A plastic water duct has to be drawn down onto a nipple on a pump's outlet without turning the duct, and to hold there at 8 bar. With the underside of the nipple's collar as datum, the collar is 50.2 mm across and 4.5 mm thick on a 42 mm neck; the duct's foot lands on top of it, is sealed at 43.9 mm diameter, and has a G1 3/4 male thread from 4.5 to 19.5 mm. The controller's floor lies at 19.5 mm and one of its walls passes 32.3 mm from the axis; before the joint is closed, the part must drop over the 42 mm steel port below, clear of the collar, with the casing's crown at -28.5 mm. Output is 20,000 pumps a year.

The part is a ring with an inner lip that hooks under the collar and a thread that pulls the duct down. Because the foot stops hard on the collar, creep in the plastic doesn't change the seal's squeeze. I mould it in PP-GF30, thread included.

The lip's hole is 42.6 mm, which passes the 42 mm port. The lip is 4.5 mm thick. Pressure pulls with 0.8 × π/4 × 43.9² = 1.2 kN, and at the collar's edge the lip sees 1,210 / (π × 50.2 × 4.5) = 1.7 MPa in shear.

The height is 21 mm. That gives 12 mm of engaged thread, about five turns, stays 3 mm below the controller's floor, and lets the nut sink clear of the collar.

Outside it has eight flats, 60 mm across, which leave 3 mm of wall over the thread. A hexagon's corners would reach 34.6 mm and hit the controller's wall. The octagon's corners are rounded off at 31.3 mm, so they pass.

CAD program (CadQuery, mm):

```python
"""Union nut. Draws the duct's foot hard onto the nipple's collar.
z points up; z = 0 lies 5.5 mm below the collar's underside, the brief's datum."""

import math
import cadquery as cq

G134 = 53.75
LIP_Z = 5.5
NUT_TOP = 22


def polar(r, degrees):
    return r * math.cos(math.radians(degrees)), r * math.sin(math.radians(degrees))


def octagon(across_flats, turn):
    return [polar(across_flats / 2 / math.cos(math.pi / 8), 45 * k + turn) for k in range(8)]


nut = (
    cq.Workplane("XZ")
    .polyline([
        (21.3, 1), (31, 1), (31.3, NUT_TOP),
        (G134 / 2, NUT_TOP), (G134 / 2, LIP_Z), (21.3, LIP_Z),
    ])
    .close()
    .revolve(360, (0, 0, 0), (0, 1, 0))
)
nut = nut.edges("%CIRCLE").edges(cq.selectors.RadiusNthSelector(1)).edges("<Z").fillet(0.8)
nut = nut.faces("<Z").edges(cq.selectors.RadiusNthSelector(-1)).fillet(2.5)

# The octagon is full size at the top and narrows downwards
prism = (
    cq.Workplane(cq.Plane(origin=(0, 0, NUT_TOP), xDir=(1, 0, 0), normal=(0, 0, -1)))
    .polyline(octagon(60, 22.5))
    .close()
    .extrude(NUT_TOP, taper=0.6)
)

result = nut.intersect(prism)
```
